Rain and dust must stay out where a removable lid meets the top of a robot's tub, to IP54 and through repeated opening. The tub offers a flat flange, 28 mm wide, round an opening of 264 x 444 mm; the lid stops 4 mm above it on the heads of eight M4 screws, 7 mm across, which stand 142.5 mm either side of the centreline at 60 and 180 mm fore and aft of the middle. These screws pass through the lid, so the seal has to run inside them, and the lid slides 7 mm rearward before it lifts.

The gap is fixed at 4 mm by the screw heads, so I take 6 mm closed-cell EPDM foam, squeezed by a third. It needs little force and evens out the welded flange. The frame is cut in one piece with a steel-rule die, so it has no joints to leak at the corners.

It follows the opening's edge and is 11 mm wide. That would run under the screw heads, whose inner edges are 139 mm from the centreline. At each of them the strip narrows to 6 mm, which leaves 1 mm of clearance. Each notch is 26 mm long: a head of 3.5 mm radius that slides 7 mm needs 10.5 mm to one side, and has 13. Sloping ends, 5 mm long, lead back to full width. The foam is self-adhesive and stays on the tub when the lid comes off.

The model, in FreeCAD:

```python
"""Lid gasket. Closed-cell foam on the tub's top flange; it runs inside the rails' screws"""

import FreeCAD as App
import Part
from FreeCAD import Vector

RAIL_SCREWS = (-180, -60, 60, 180)  # from under the lid
TUB_X = 160
TUB_Y = 250
TUB_FLANGE = 28
GASKET_T = 6
GASKET_W, GASKET_NECK, GASKET_NOTCH = 11, 6, 26


def both_ways(half):
    """The corners of an outline that is symmetric about its second axis, from its right half."""
    return [*half, *[(-x, y) for x, y in reversed(half)]]


GASKET_INSIDE = (2 * (TUB_X - TUB_FLANGE), 2 * (TUB_Y - TUB_FLANGE), 3)  # width, length and corner


def gasket_corners():
    """Its outer edge, with a notch at each rail screw."""
    x, y = GASKET_INSIDE[0] / 2, GASKET_INSIDE[1] / 2 + GASKET_W
    notch = [(GASKET_W, -GASKET_NOTCH / 2 - 5), (GASKET_NECK, -GASKET_NOTCH / 2), (GASKET_NECK, GASKET_NOTCH / 2), (GASKET_W, GASKET_NOTCH / 2 + 5)]
    return both_ways([(x + GASKET_W, -y), *[(x + w, screw + dy) for screw in RAIL_SCREWS for w, dy in notch], (x + GASKET_W, y)])


corners = [Vector(x, y, 0) for x, y in gasket_corners()]
outline = Part.makePolygon(corners + corners[:1])
gasket = Part.Face(outline).extrude(Vector(0, 0, GASKET_T))

width, length, corner = GASKET_INSIDE
inside = Part.makeBox(width, length, GASKET_T, Vector(-width / 2, -length / 2, 0))
inside = inside.makeFillet(corner, [e for e in inside.Edges if e.BoundBox.ZLength > GASKET_T / 2])
gasket = gasket.cut(inside)

result = gasket
Part.show(result)
```
